A 2.9 kg battery hangs on the side of an aircraft and lifts out by hand. Design the piece on the battery that engages the aircraft. Datum: the body's wall is x = 0 (outward positive), y along the body, z up; mm.

- The aircraft's slot is open at the top: 94 wide and 4.5 deep, behind lips 84 apart that end at x = 8.5. Its ledge is at z = -16, its top at z = 27.
- A lock bolt slides out from the wall to x = 38 near y = 0, its underside at z = 46.4, and must hold the battery down.
- The battery's face is at x = 12.5. Four bosses, 8 diameter and 4 high, stand on it at y = ±35, z = 16 and -10, with M3 threads inside.
- A plug 50 wide hangs below z = 19 on two M3 screws from beneath, at x = 6.3, y = ±21.
- Load 57 N up or down, repeated sliding, rain. 200 a year.

This is a T-shaped slide with a plug in its middle, so I make it an inverted U. Two legs run in the slot and an 8 mm high bar joins them above the plug. The 58 mm gap leaves the plug free to float.

It is milled from 6061-T6 and anodised against wear from sliding. The flanges are 93.7 mm wide and 4.2 mm thick, with 0.15 mm play on each face. The legs stand on the ledge, so the slot carries the weight.

A tongue 40 mm wide and 6 mm thick rises to z = 46.2, and the bolt passes 0.2 mm above it. Fillets at its root spread the 57 N.

On the battery side, 8.3 mm recesses fit over the bosses with 0.15 mm play all round. The screws are countersunk on the slot side, so nothing drags on the wall. Their tightened heads sit without play, so the four screws carry the 57 N, about 14 N each, which M3 bears easily. The bosses take the shear only if the screws work loose.

The part in OpenSCAD (millimetres):

```openscad
// Pack hanger.

$fn = 96;
eps = 0.01;

PITCH = 0.5;  // M3, ISO 261 coarse
CLEAR = 3.4;
SINK = 6.72;  // ISO 10642 heads
CRANK_T = 4;
CRANK_Z = 42.4;
BOLT_Z = CRANK_Z + CRANK_T;
CARRIER_ZS = [-32, 27];
LEDGE_Z = -16;
REBATE_HALF = 47;
REBATE_T = 4.5;
LIP_HALF = 42;
SLIDE_PLAY = 0.15;
HANGER_T = 12.5;
HANGER_GAP = 29;
HANGER_BAR = 8;
TONGUE_W = 40;
TONGUE_T = 6;
TONGUE_PLAY = 0.2;
PLUG_EAR = [6.3, 21];
PACK_Z = 3;
INSERT_Y = 35;
INSERT_Z = 13;
INSERT_BOSS_D = 8;
INSERT_BOSS_H = 4;
BOTH = [1, -1];

BAR_Z = CARRIER_ZS[1] - HANGER_BAR;

top = CARRIER_ZS[1];
back = SLIDE_PLAY;
wide = REBATE_HALF - SLIDE_PLAY;
narrow = LIP_HALF - SLIDE_PLAY;

// Extrudes a YZ profile from x0 to x1.
module slab(x0, x1) {
    translate([x0, 0, 0])
        rotate([90, 0, 90])
            linear_extrude(x1 - x0)
                children();
}

// A rectangle from edge to edge.
module panel(xs, ys, r = 0) {
    offset(r = r)
        translate([xs[0] + r, ys[0] + r])
            square([xs[1] - xs[0] - 2 * r, ys[1] - ys[0] - 2 * r]);
}

// Cutters start at the origin and go up along z.
module drill(d, depth) {
    translate([0, 0, -eps])
        cylinder(d = d, h = depth + eps);
}

module countersink(d) {
    translate([0, 0, -eps])
        cylinder(r1 = d / 2 + eps, r2 = 0, h = d / 2 + eps);
}

// A blind thread with its run-out.
module tap(size, depth) {
    drill(size, depth);
    drill(size - PITCH, depth + 2 * PITCH);
}

module tongue() {
    r = 3.4;
    offset(r = -r) offset(delta = r) {
        panel([-TONGUE_W / 2, TONGUE_W / 2], [top - 1, BOLT_Z - TONGUE_PLAY]);
        panel([-TONGUE_W / 2 - 7, TONGUE_W / 2 + 7], [top - 1, top]);
    }
}

module hanger() {
    difference() {
        union() {
            slab(back, HANGER_T)
                panel([-narrow, narrow], [LEDGE_Z, top], 3);
            slab(back, REBATE_T - SLIDE_PLAY)
                panel([-wide, wide], [LEDGE_Z, top], 3);
            // the bolt passes over its end
            slab(HANGER_T - TONGUE_T, HANGER_T)
                tongue();
        }

        slab(0, HANGER_T + eps)
            panel([-HANGER_GAP, HANGER_GAP], [LEDGE_Z - 10, BAR_Z], 4);

        for (s = BOTH, t = BOTH) {
            y = s * INSERT_Y;
            z = PACK_Z + t * INSERT_Z;
            translate([back, y, z]) rotate([0, 90, 0]) {
                drill(CLEAR, HANGER_T);
                countersink(SINK);
            }
            translate([HANGER_T, y, z]) rotate([0, -90, 0])
                drill(INSERT_BOSS_D + 0.3, INSERT_BOSS_H);
        }

        for (s = BOTH)
            translate([PLUG_EAR[0], s * PLUG_EAR[1], BAR_Z])
                tap(3, 4.2);
    }
}

hanger();
```
